We need the top cover of a palm-sized indoor quadcopter, 100,000 a year, as light as possible. Datum: centre of the circuit board's top face, z up, +y the tail.
- Board, which it stands on: hollow sides of radius 15 mm, 9.6 from centre; round pods of radius 4.4, 22 out on the diagonals.
- Motors on the pod centres: 6 mm cans to be held, tops at z 1.95. Rotor hubs, 2.9 across, start at z 3.8; blades sweep above z 5.5.
- Screws, 1.2 mm tapping, from below at 13.5 on the diagonals, tips at z 2.4.
- Spring bars of the lower housing outside each pod: inner radius 4.5 about the motor, underside z 1.1.
- Charge socket: 4.3 wide, 3.3 high, y 6.3 to 9.9.
- Aerial wire: top at z 2.8.

A thumb presses the middle with 30 N. Tools have no side cores; broad walls need 0.9 mm.

The blades leave 5.5 mm of height and the aerial takes 2.8 mm, so the crown stands at 4.4 mm with a 1.1 mm roof. As a flat disc 19.2 mm across under a 10 mm thumb patch, that roof sees about 22 MPa. ABS yields near 40 MPa and the dome helps, but the socket's notch cuts the rim, so this needs a test.

Injection moulding forms every interface in one shot:
- Six crush ribs at 5.92 mm in a 6.1 mm bore grip each can under a shoulder at z 1.95. The 3.4 mm hole above lets the motor's shaft out, and the collar round it ends 0.1 mm below the hub.
- Bosses of 3 mm with 0.95 mm pilots take 2.4 mm of each screw, point included. Only about 0.5 mm of skin is left above each pilot.
- Lugs reach 4.72 mm from the motor axis, 0.22 mm under the spring bars, with 0.15 mm of play below them.
- The notch leaves 0.25 mm round the socket and opens upward, so it needs no side core.

The model, in build123d:

```python
"""Canopy. The origin is 11 mm below the centre of the board's top face, which is the seam."""

import math
from functools import cache
from build123d import *

motor_reach = 22
arms = {"front left": -45, "front right": -135, "rear right": 135, "rear left": 45}
waist = 9.6  # from the centre to a hollow side
side_r = 15
pod_r = 4.4
pod_blend = 1.5
wall = 1
draft = 1
root_r = 0.4  # inside corners of the shells
board_t = 0.8
board_z = 10.2
seam_z = board_z + board_t
crown_rise = 4.4
roof = 1.1
neck_reach, neck_rise = 18, 2.5
flank_lean = 0.2  # 0 gives elliptic sections, 1 parabolic ones
dome_end = 24  # inside the pods
shoulder_z = 13.7
collar_r, collar_z, collar_edge = 3.2, 14.7, 0.7
collar_hole = 3.4
can_bore, can_grip, can_rib_r = 6.1, 5.92, 0.3  # crush ribs in the collar grip the 6 mm can
collar_grip = 1.1
boss_d = 3
flange_t, flange_gap = 1.3, 0.8  # round the socket's notch, ending this far over the board
lug_r = 4.72
lug_w = 2.4
lug_h = 0.95
seat_z = 9.4
screw_reach = 13.5
screw_d = 1.2
screw_l = 4
screw_pilot = 0.95
tip_room = 0.4
motor_l = 12
motor_z = 0.95
motor_top = motor_z + motor_l
socket_w = 4.3
socket_l = 3.6
socket_y = 9.9
socket_play = 0.25
side_centre = waist + side_r


def on_arms(reach=0, z=0):
    """A place on each arm, its x pointing outward."""
    return [Rot(0, 0, angle) * Pos(reach, 0, z) for angle in arms.values()]


def rib_relief(bore, grip, rib_r, count):
    """A bore less its crush ribs. A round hole of the grip's size leaves a narrow land on each."""
    with BuildSketch() as relief:
        Circle(bore / 2)
        with PolarLocations(grip / 2 + 0.9 * rib_r, count):
            Circle(rib_r, mode=Mode.SUBTRACT)
    return relief.sketch


def dome_contour(height, rise, inset):
    """The canopy's outline at a height over the seam. Its ridges fall from the crown to the necks; its flanks are near ellipses."""
    radius = side_r + inset
    centres = [Vector(side_centre, 0).rotate(Axis.Z, a) for a in (0, 90, 180, 270)]
    diagonal = Vector(1, 1).normalized()

    def inward(p):
        return math.prod(1 - (radius / (p - c).length) ** 2 for c in centres)

    def covered(p):
        ridge = rise - (crown_rise - neck_rise) * (p.length / neck_reach) ** 2
        room = inward(p) / inward(diagonal * p.length) - (p.length / dome_end) ** 30
        return room > flank_lean * height / ridge + (1 - flank_lean) * (height / ridge) ** 2

    def rim(inner, outer):
        while (outer - inner).length > 1e-5:
            middle = (inner + outer) / 2
            inner, outer = (middle, outer) if covered(middle) else (inner, middle)
        return inner

    tip = rim(Vector(0, 0), diagonal * dome_end)
    spine = [tip * math.sin(k * math.pi / 16) for k in range(8)]
    flank = [rim(p, centres[0] + (p - centres[0]).normalized() * (radius - 1)) for p in spine]
    points = [p + Vector(0, 0, seam_z + height) for p in (*flank, tip, *(Vector(q.Y, q.X) for q in flank[::-1]))]
    step = flank[1].Y
    arm = Edge.make_spline(points, [Vector(0, step), Vector(-step, 0)], parameters=list(range(len(points))), scale=False)
    return Face(Wire([arm.rotate(Axis.Z, a) for a in (0, 90, 180, 270)]))


def dome_sections(rise, inset):
    return [dome_contour(rise * math.sin(math.radians(a)), rise, inset) for a in range(0, 85, 7)]


@cache
def canopy_skin():
    with BuildPart() as pod:
        with BuildSketch(Plane.XZ) as section:
            with BuildLine():
                Spline((pod_r, seam_z), (collar_r, shoulder_z), tangents=((-0.05, 1), (-1, 0.35)), tangent_scalars=(1.15, 0.85))
                Polyline((collar_r, shoulder_z), (collar_r - 0.05, collar_z), (0, collar_z), (0, seam_z), (pod_r, seam_z))
            make_face()
            fillet(section.vertices().group_by(Axis.Y)[-1].sort_by(Axis.X)[-1], collar_edge)
        revolve()
    with BuildPart() as skin:
        loft(dome_sections(crown_rise, 0))
        with Locations(*on_arms(motor_reach)):
            add(pod.part)
        necks = skin.edges().filter_by(lambda e: e.length > 5 and neck_reach - 1 < math.hypot(e.center().X, e.center().Y) < motor_reach - collar_r and e.center().Z > seam_z + 1)
        fillet(necks, pod_blend)
    return skin.part


@cache
def canopy_room():
    """The hollow under the canopy: the motors' seats with their lead-ins, less the screw bosses and the notch's flange."""
    grip_z, mouth_r = motor_top - collar_grip, pod_r - wall
    with BuildPart() as seat:
        with BuildSketch(Plane.XZ) as section:
            Polygon((0, seam_z), (mouth_r, seam_z), (mouth_r - 0.05, seam_z + 0.4), (can_grip / 2, grip_z), (can_grip / 2, motor_top), (collar_r - wall, motor_top),
                    (collar_r - wall - 0.05, collar_z - wall), (collar_hole / 2, collar_z - wall), (collar_hole / 2 - 0.02, collar_z), (0, collar_z), align=None)
            for z, radius in ((collar_z - wall, root_r), (motor_top, root_r / 2)):
                fillet(section.vertices().filter_by_position(Axis.Y, z - 0.01, z + 0.01).sort_by(Axis.X)[-1], radius)
        revolve()
        with BuildSketch(Plane.XY.offset(seam_z)):
            add(rib_relief(can_bore, can_grip, can_rib_r, 6))
        extrude(amount=motor_top - seam_z - root_r / 2)
    with BuildPart() as boss:
        with BuildSketch(Plane.XY.offset(seam_z)):
            Circle(boss_d / 2)
            Rectangle(wall, 2 * pod_r)
        extrude(amount=crown_rise, taper=-draft)
    with BuildPart() as pilot:
        with BuildSketch(Plane.XZ):
            floor = seat_z + screw_l + tip_room
            Polygon((0, seam_z), (screw_d / 2 + 0.05, seam_z), (screw_pilot / 2, seam_z + 0.2), (screw_pilot / 2 - 0.02, floor), (0, floor), align=None)
        revolve()
    with BuildPart() as room:
        loft(dome_sections(crown_rise - roof, wall))
        with Locations(*on_arms(motor_reach + pod_r - 1)):
            Box(2 * pod_r, 3 * pod_r, 3 * collar_z, mode=Mode.SUBTRACT)
        with Locations(*on_arms(motor_reach)):
            add(seat.part)
        with Locations(*on_arms(screw_reach)):
            add(boss.part, mode=Mode.SUBTRACT)
            add(pilot.part)
        with BuildSketch(Plane.XY.offset(seam_z + flange_gap)):
            with Locations((0, socket_y - socket_l - socket_play - flange_t)):
                RectangleRounded(socket_w + 2 * (socket_play + flange_t), 2 * socket_l, flange_t, align=(Align.CENTER, Align.MIN))
        extrude(amount=crown_rise, taper=-draft, mode=Mode.SUBTRACT)
    return room.part


@cache
def canopy_lugs():
    """What the lower shell's loops snap over."""
    with BuildPart() as lug:
        with BuildSketch(Plane.XY.offset(seam_z)):
            Circle(lug_r)
            with Locations((pod_r, 0)):
                Rectangle(wall + 0.2, lug_w, mode=Mode.INTERSECT)
        extrude(amount=lug_h, taper=draft)
    with BuildPart() as lugs:
        with Locations(*on_arms(motor_reach)):
            add(lug.part)
    return lugs.part


@cache
def socket_notch():
    with BuildPart() as notch:
        with BuildSketch(Plane.XY.offset(seam_z)):
            with Locations((0, socket_y - socket_l - socket_play)):
                RectangleRounded(socket_w + 2 * socket_play, 2 * socket_l, root_r, align=(Align.CENTER, Align.MIN))
        extrude(amount=crown_rise + 1, taper=-draft)
    return notch.part


with BuildPart() as canopy:
    add(canopy_skin())
    add(canopy_lugs())
    add(canopy_room(), mode=Mode.SUBTRACT)
    add(socket_notch(), mode=Mode.SUBTRACT)

result = canopy.part
```
